Cover the magnetic head of a tape drive and its lead, and leave a slot through which the operator drops the tape.

Datum: midway between two posts, on the deck floor; x towards the reel, y up, z out of the deck.

- Posts: 8 mm across, at (0, ±48), tops at z 40, tapped M4.
- Head: x −40.5 to −14, y ±12, up to z 22. Its front, at −40.5, must stay open to the slot.
- The neighbouring cover's edge is an arc through (−22, −68), (−44, 0) and (−22, 67). From the first of these points it runs straight on at y −68 to x 26. Leave 4 mm or more for the tape all along.
- A reel of 133.5 radius, centred at (163, 9), lifts straight off. Leave 15 mm for fingers.
- The closed door is at z 60.

Hands lean on the cover while threading. It is in full view when the door is open and should match painted panels. 400 a year, with no money for a mould.

Two curves settle the outline. The left side bulges to x −39 and follows the neighbouring cover, leaving a slot of about 5 mm over the head's front. The right side is hollow, so the reel passes with more than 18 mm for fingers. Overall it is about 58 × 129.

Below, the neighbouring cover's edge runs straight at y −68. A lower edge at y −66, to mirror the upper one, would stand only 2 mm from it, and the tape needs 4. So the lower edge is 3 mm higher, at y −63, between the same two curves, which leaves 5 mm.

I mill it from ABS. That needs no mould, comes in the panel colour and cannot short the head's lead. It is a shallow cap, 17 high with 2.5 mm walls. The top's inner face rests on the posts at z 40, so a leaning hand loads the posts and not the head. The rim ends at z 25.5, which is 3.5 above the head.

Outside corners are 5.5, which leaves 3 inside after the wall, so a 6 mm cutter clears the pocket. Two 4.5 mm holes take M4 screws into the posts.

CAD program (CadQuery, mm):

```python
"""Head cover.

The origin is on the rim's plane, at (-14, 0, 25.5) from the brief's datum; the axes point the same way.
HEAD_COVER (this origin) and HEAD_POSTS are measured from the deck's middle.
"""

import cadquery as cq

HEAD_COVER = (-92, 138)
HEAD_POSTS = [(-78, 186), (-78, 90)]
HEAD_COVER_H = 17
HEAD_COVER_WALL = 2.5

# crescent block, hollowed from below; its lower edge is at y -63, not -66,
# to leave the tape 5 mm, and its ends lie on the same two arcs
cover = (
    cq.Workplane("XY")
    .moveTo(-3.42, -63)
    .threePointArc((-25, 0), (-1, 66))
    .lineTo(36, 66)
    .threePointArc((22, 0), (34.7, -63))
    .close()
    .extrude(HEAD_COVER_H)
    .edges("|Z")
    .fillet(5.5)
    .faces("<Z")
    .shell(-HEAD_COVER_WALL)
)

# post holes through the top
cover = (
    cover.faces(">Z")
    .workplane(origin=(0, 0, 0))
    .pushPoints([(x - HEAD_COVER[0], y - HEAD_COVER[1]) for x, y in HEAD_POSTS])
    .hole(4.5, HEAD_COVER_H)
)

result = cover
```
